- Job: stiffens one of the two legs that carry a moulder's body above its base.
- Datum: the flat top of the base's foot, on the leg's centre line.
- Beside it: two upright cheek plates, 10 mm thick and 230 mm deep, at 140 mm centres.
- Above it: the front flange of a steel channel, 12 mm thick, with its lower edge 92 mm over the datum.
- All these neighbours are weldable steel and are painted together afterwards.
- Loads: up to 16 kN downward if the machine is set down on one leg; 8 kN lengthwise, across the cheeks, when it is dragged.
- Indoors, dusty.
- 720 a year.

The cheeks are strong front to back but thin lengthwise, so the leg needs a panel across them. A plain rectangle does it: 130 mm wide to fill the gap between the cheeks (140 − 10), and 92 mm high from foot to channel.

I make it 10 mm thick, the same plate as the cheeks. It then stands wholly under the 12 mm flange and leaves a 2 mm step. If it carries the whole 16 kN, the stress is 16,000/(130 × 10) = 12 MPa. The lengthwise 8 kN gives 6 MPa in shear. Strength is not the limit; a thickness that welds evenly to its neighbours is.

S235 plate welds without preheating at this thickness. Laser cutting gives square edges that locate the web between the cheeks, so it needs no machining, holes or bends. It is painted with the finished base.

The part in OpenSCAD (millimetres):

```openscad
// Plinth web.

$fn = 96;

foot_w = 150;
foot_h = 180;
base_wall = 10;
plinth_z = [272, 350];
cheek_spacing = foot_w - base_wall;

web_w = cheek_spacing - base_wall;

translate([-web_w / 2, 0, 0])
    cube([web_w, base_wall, plinth_z[0] - foot_h]);
```
